Design the stand that carries one end of a reject magazine beside a conveyor; 20 a year. Heights are from the table, widths from the lift's centreline.

It bolts to a beam's flat outer face, which ends 71 mm high, with M6 at ±22, 28 high. Inside it hold two cheeks, M4 at ±32.5, 145 and 180 high, and an end guide, M4 at ±10, 180 high. These screws come from outside and stay flush. The magazine's base lies 202 high.

A 10 mm wide pawl turns on a 6 × 60 mm pin, 122 high and 6 mm from the beam's face. It rests on a sill 117 high and is put in from outside, nose first, the nose reaching 143 high. Its spring anchor screws in at 0, 196 high, M4.

A stop cylinder with an M16 × 1.5 nose sits at −23, 102 high, and may push back with 100 N.

Everything hangs on one flat plate, 12 mm thick, 78 mm wide and reaching from 12 to 202 mm above the table. The thickness comes from the pawl's pin, which lies inside the plate: a 6 mm seat in the middle leaves 3 mm on either side. The seat runs in line through both halves, so that the pin stays square. It is reamed to 6 H7, 6.000 to 6.012 mm. A 6 m6 pin measures 6.004 to 6.012 mm, so a press seat of 5.97 mm would grip it by at least 0.034 mm, which stretches the 3 mm walls to about 290 MPa, past the 276 MPa at which 6061-T6 yields. In 6 H7 the grip is at most 0.012 mm, and the stress about 100 MPa. The loosest pair has 0.008 mm of play, so the pin is held by retaining compound, on its outer end only: that end goes in last, and the compound stays clear of the pawl.

The pawl's window is 10.4 mm wide. Its straight part runs from 117 to 145 mm, 2 mm above the nose as it goes in, and ends in an arch that the cutter leaves. The 4.4 mm reliefs in its lower corners leave the pawl a land 1.6 mm wide in the middle of the sill.

It is milled from 6061-T6. The cylinder's 100 N bend it at the M6 screws: 100 × 74 = 7,400 N mm over 51 mm of remaining width gives 6 MPa. The cylinder screws straight into the plate.

CAD program (build123d, mm):

```python
"""Rear magazine stand."""

from build123d import *

CLEARANCE = {3: 3.4, 4: 4.5, 5: 5.5, 6: 6.6, 8: 9}
LEAD_IN = 0.5


def shifted(spots, a, b=0):
    return [(u + a, v + b) for u, v in spots]


def both_sides(spots):
    return [(side * u, v) for side in (-1, 1) for u, v in spots]


BREAKER_W = 36
BEAM_X = 50
BEAM_W = 20
BEAM_OUT = BEAM_X + BEAM_W / 2
SIDE_T = 12
PIN_Z = 102
PIN_D = 10
PIN_Y = -BREAKER_W / 2 - PIN_D / 2
STAND_Z, STAND_SCREWS = 12, [(-22, 28), (22, 28)]
MAGAZINE_Z, MAGAZINE_W = 202, 78
CHEEK_T = 10
CHEEK_H = 77
CHEEK_SCREWS_Z = (20, 55)
LINER_T = 9
LINER_Y = BREAKER_W / 2 + 0.5 + LINER_T / 2
CHEEK_Y = LINER_Y + (LINER_T + CHEEK_T) / 2
STACK_Z = 143  # top of the pawl's nose, on which the stack rests
PAWL_PIVOT = (66, 122)
PAWL_R = 5
PAWL_W = 10
END_GUIDE_SCREWS = both_sides([(10, 180)])
PAWL_PIN_SEAT = 6  # H7; retaining compound holds the pin's outer end
SPRING_POST_Z = 196
LEFT = (-1, 0, 0)
RIGHT = (1, 0, 0)
NEAR = (0, -1, 0)
FAR = (0, 1, 0)
HANGING = (Align.CENTER, Align.CENTER, Align.MAX)
CUT = Mode.SUBTRACT
MIDDLE = [(0, 0)]


def facing(spot, out, across=None):
    """A place whose z points along out, and whose x along across."""
    return Plane(origin=spot, z_dir=out, x_dir=across or (FAR if abs(out[0]) == 1 else RIGHT)).location


def right(x, spots=MIDDLE):
    return [facing((x, y, z), RIGHT) for y, z in spots]


def left(x, spots=MIDDLE):
    return [facing((x, y, z), LEFT) for y, z in spots]


def near(y, spots=MIDDLE):
    return [facing((x, y, z), NEAR) for x, z in spots]


def span(size):
    return size if isinstance(size, tuple) else (-size / 2, size / 2)


def block(x, y, z, mode=Mode.ADD):
    """A box; each size is (from, to), or a width about the origin."""
    ends = [span(size) for size in (x, y, z)]
    with Locations(tuple((a + b) / 2 for a, b in ends)):
        Box(*[abs(b - a) for a, b in ends], mode=mode)


def bore(d, places, depth):
    with Locations(*places):
        Cylinder(d / 2, depth, align=HANGING, mode=CUT)


def clear(m, places, depth):
    bore(CLEARANCE[m], places, depth)


def countersunk(m, places, depth):
    clear(m, places, depth)
    with Locations(*places):
        Cone(m / 2, 1.12 * m, 0.62 * m, align=HANGING, mode=CUT)  # ISO 10642 head


def reamed(d, places, depth):
    """A reamed seat, with a lead-in."""
    bore(d, places, depth)
    with Locations(*places):
        Cone(d / 2, d / 2 + LEAD_IN, LEAD_IN, align=HANGING, mode=CUT)


CHEEK_Z = MAGAZINE_Z - CHEEK_H
CHEEK_SCREWS = both_sides([(CHEEK_Y, CHEEK_Z + z) for z in CHEEK_SCREWS_Z])


def magazine_stand():
    sill = PAWL_PIVOT[1] - PAWL_R
    block((0, SIDE_T), MAGAZINE_W, (STAND_Z, MAGAZINE_Z))
    block((0, SIDE_T), PAWL_W + 0.4, (sill, STACK_Z + 2), CUT)  # the pawl's window
    bore(PAWL_W + 0.4, left(0, [(0, STACK_Z + 2)]), SIDE_T)
    bore(4.4, left(0, both_sides([(PAWL_W / 2 - 2, sill)])), SIDE_T)  # corner reliefs
    countersunk(6, right(SIDE_T, STAND_SCREWS), SIDE_T)
    countersunk(4, right(SIDE_T, CHEEK_SCREWS + END_GUIDE_SCREWS), SIDE_T)
    bore(4, right(SIDE_T, [(0, SPRING_POST_Z)]), SIDE_T)  # M4
    reamed(PAWL_PIN_SEAT, near(-MAGAZINE_W / 2, shifted([PAWL_PIVOT], -BEAM_OUT)), MAGAZINE_W)


with BuildPart() as stand:
    magazine_stand()
    bore(16, right(SIDE_T, [(PIN_Y, PIN_Z)]), SIDE_T)  # M16 x 1.5

result = stand.part
```
